Design the carrier of a three-phase earthing switch. It is built up on the bench, then bolted into the cabinet. Datum: the beams' front face, the middle of the cabinet, and the floor.

- Two cross beams have M8 threads at 265 mm either side, heights 350 and 640.
- Three post insulators stand at −210, 0 and 210, height 620, on M12 bolts. Their feet are 78 mm in front of the beams.
- The switch shaft runs across, 118 mm in front of the beams at height 380. Its two bearing plates are welded on at ±285.
- Two stop buffers, 30 mm across with M8 studs, sit at −225, heights 310 and 450, their seats also 78 mm forward. Each stops 18.5 J in 9 mm. Their studs pass through the carrier into a tapped steel plate, 28 mm wide, 170 mm high and 10 mm thick, which is welded on behind it at −225, mid-height 380.
- Small wiring is tied along the top edge at ±105.
- Needed: 1,500 a year, without press tools.

Insulators and buffers share one plane 78 mm in front of the beams, so a single hat section does the work: a web in that plane, two legs back to the beams, and feet for the four bolts. It is cut by laser from 4 mm S235, folded four times, and zinc plated once the bearing plates and the tapped plate are welded on.

The feet end at ±285, where the bearing plates join. The legs stand at ±246.

Stopping 18.5 J in 9 mm takes about 2 kN on average. The buffers therefore sit close to the left leg, 19 mm from its inner face, and the force goes into the leg rather than the middle of the web. The tapped plate stiffens the 4 mm web there and spreads the force along the leg.

The frame runs from height 325 to 665. Only the left end reaches down to 290, as an ear for the lower buffer. Two 5.5 mm holes near the top edge take the cable ties.

The model, in CadQuery:

```python
"""Switch frame.

x runs from the middle of the cabinet, y rearward from its front, z up from the floor.
The beams' front face is at y = 1393.
"""

import cadquery as cq


def both(half, middle=0):
    return middle - half, middle + half


def grid(us, vs):
    return [(u, v) for u in us for v in vs]


CLEAR = {8: 9, 12: 13.5}
BEAM_Y = 1393
BEAM_BOLT = 55
PITCH = 210
PHASES = (-PITCH, 0, PITCH)
POST_HEIGHT = 140
CT_FACE = 1175
SWITCH_FEET, SWITCH_WEB, SWITCH_HALF, SWITCH_T = (350, 640), CT_FACE + POST_HEIGHT, 285, 4
SWITCH_POST_Z = 620
SWITCH_SHAFT = (1275, 380)
BUFFER_X = -225
BUFFER_R = 70
BUFFERS = grid([BUFFER_X], both(BUFFER_R, SWITCH_SHAFT[1]))
TIE_HOLE = 5.5
TIE_SPAN = 18
CT_RUN_Z = 659

SWITCH_BOLTS = grid(both(PITCH + BEAM_BOLT), SWITCH_FEET)
# only the lower hole of each tie falls on the sheet
TIES = grid(both(PITCH / 2), [CT_RUN_Z - TIE_SPAN / 2])

leg = 246
low, ear = SWITCH_FEET[0] - 25, BUFFERS[0][1] - 20
top = SWITCH_FEET[1] + 25
inside, outside = SWITCH_T, 2 * SWITCH_T  # bend radii
leg_in, leg_out = both(SWITCH_T / 2, leg)

# folded sheet, drawn as its right half
frame = (
    cq.Workplane("XY", origin=(0, 0, ear))
    .moveTo(0, SWITCH_WEB)
    .hLineTo(leg_out - outside)
    .tangentArcPoint((outside, outside))
    .vLineTo(BEAM_Y - SWITCH_T - inside)
    .tangentArcPoint((inside, inside))
    .hLineTo(SWITCH_HALF)
    .vLineTo(BEAM_Y)
    .hLineTo(leg_in + outside)
    .tangentArcPoint((-outside, -outside))
    .vLineTo(SWITCH_WEB + SWITCH_T + inside)
    .tangentArcPoint((-inside, -inside))
    .hLineTo(0)
    .mirrorY()
    .extrude(top - ear)
)

# the ear for the buffers stays at the lower left
ear_end = BUFFER_X + 18
frame = frame.cut(
    cq.Workplane("XY", origin=(ear_end, SWITCH_WEB - 1, ear - 1)).box(
        SWITCH_HALF - ear_end + 1, BEAM_Y - SWITCH_WEB + 2, low - ear + 1, centered=False
    )
)

frame = (
    frame.copyWorkplane(cq.Workplane("XZ", origin=(0, SWITCH_WEB, 0)))
    .pushPoints(SWITCH_BOLTS + BUFFERS)
    .hole(CLEAR[8])
    .pushPoints(grid(PHASES, [SWITCH_POST_Z]))
    .hole(CLEAR[12])
    .pushPoints(TIES)
    .hole(TIE_HOLE)
)

result = frame
```
